- Supports the free end of a slide's ball screw and closes the slide against dust.
- Positions are (y, z) on the bed's end face, from its centre line and underside.
- A bearing cartridge, 44 mm across and 16 mm long, sits on the screw axis at (0, 27). It has four M3 threads on a 36 mm circle, the first level with its axis, facing outward.
- Bed end: 150 mm wide, M4 threads at (±69, 6), two 4 mm dowels at (±48, 6).
- Two side strips: M3 threads at (±71, 18) and (±71, 29).
- A sheet cover rests at z = 50, with M3 screws at y = ±57, 8 mm beyond the bed.
- Rubber stop pads, 10 mm across, at (±30, 42), take up to 800 N together.
- The screw's thrust is held at its other end.
- Yearly need: 60.

With no screw thrust to hold, this block has to place the bearing and stop the carriage. It is milled from 6061-T6 on three sides, 150 mm wide, 50 mm high and 30 mm thick.

The cartridge enters a 44 mm seat from the inner face, 16 mm deep. The remaining 14 mm is a solid wall, through which four M3 screws draw the cartridge in from outside. The seat reaches z = 49 and leaves only 1 mm under the top face, 0.5 mm at its chamfered mouth. I accept that thin skin because the bearing carries no thrust; a higher block would lift the cover.

The stop pads stand on flat metal beside the seat. A reamed hole and a slot take the bed's dowels. Counterbores 18 mm deep bring the bed and strip screws within reach of 20 mm lengths. The cover's threads start 2 mm down, which gives their short screws more length to stretch.

CAD program (CadQuery, mm):

```python
"""Far end block."""

import cadquery as cq

PITCH = {3: 0.5, 4: 0.7, 5: 0.8, 6: 1, 8: 1.25}
CLEARANCE = {3: 3.4, 4: 4.5, 5: 5.5, 6: 6.6, 8: 9}
COUNTERBORE = {3: 6, 4: 8, 5: 9.5, 6: 11, 8: 14}
SUNK = {m: m + 0.5 for m in PITCH}  # depth of a usual counterbore
STRETCH = {3: 2, 4: 3, 8: 3}  # under a thin flange a thread's mouth is drilled clear so deep, and the screw stretches over more than its diameter
PIN_SLOT = {"play": 0.02, "slack": 1, "lead_in": 0.3}  # a dowel's slot is so much wider and longer than the dowel
LEAD_IN = 0.5
BED_L = 470
SLIDE_W = 150
END_T = 30
END_H = 50
SCREW_Z = 27
END_SCREWS, END_DOWELS, END_SUNK = [(-69, 6), (69, 6)], [(-48, 6), (48, 6)], 18
STRIP_T = 8
STRIP_SCREWS = (18, 29)
STRIP_Y = (SLIDE_W - STRIP_T) / 2
CARTRIDGE_L, CARTRIDGE_D = 16, 44
COVER_SCREWS = [(-243, -57), (-243, 57)]
STRIP_ENDS = [(y, z) for y in (-STRIP_Y, STRIP_Y) for z in STRIP_SCREWS]

inner = cq.Workplane("YZ")
outer = cq.Workplane("ZY", origin=(-END_T, 0, 0))  # its local coordinates are (z, y)
top = cq.Workplane("XY", origin=(BED_L / 2, 0, END_H))

# Its inner face is at x = 0, its outer at -END_T.
end = cq.Workplane("XY").box(END_T, SLIDE_W, END_H, centered=(False, True, False)).translate((-END_T, 0, 0))

# Screws into the bed and the strips
end = (
    end.copyWorkplane(outer)
    .pushPoints([(z, y) for y, z in END_SCREWS])
    .cboreHole(CLEARANCE[4], COUNTERBORE[4], END_SUNK)
    .pushPoints([(z, y) for y, z in STRIP_ENDS])
    .cboreHole(CLEARANCE[3], COUNTERBORE[3], END_SUNK)
)

# Slips over two dowels: a reamed hole takes the first, and a slot that points at it the second, so that their distance may scatter.
end = (
    end.copyWorkplane(inner)
    .pushPoints(END_DOWELS[:1])
    .hole(4, 7)
    .pushPoints(END_DOWELS[:1])
    .hole(4 - 0.2, 7 + 1)
    .pushPoints(END_DOWELS[1:])
    .slot2D(4 + PIN_SLOT["slack"], 4 + PIN_SLOT["play"])
    .cutBlind(-7)
    .faces(">X")
    .edges(cq.selectors.BoxSelector((-1, -52, 1), (1, 52, 11)))
    .chamfer(PIN_SLOT["lead_in"])
)

# Cover threads, each starting at the floor of a clearance hole
depth = STRETCH[3] + 6
end = (
    end.copyWorkplane(top)
    .pushPoints(COVER_SCREWS)
    .hole(CLEARANCE[3], STRETCH[3])
    .pushPoints(COVER_SCREWS)
    .hole(3, depth)
    .pushPoints(COVER_SCREWS)
    .hole(3 - PITCH[3], depth + 2 * PITCH[3])
)

# A bored seat with its lead-in
end = (
    end.copyWorkplane(inner)
    .pushPoints([(0, SCREW_Z)])
    .hole(CARTRIDGE_D, CARTRIDGE_L)
    .faces(">X")
    .edges(cq.selectors.RadiusNthSelector(-1))
    .chamfer(LEAD_IN)
)

# Cartridge screws
end = (
    end.copyWorkplane(cq.Workplane("ZY", origin=(-END_T, 0, SCREW_Z)))
    .polarArray(36 / 2, 0, 360, 4)
    .cboreHole(CLEARANCE[3], COUNTERBORE[3], SUNK[3])
)

result = end
```
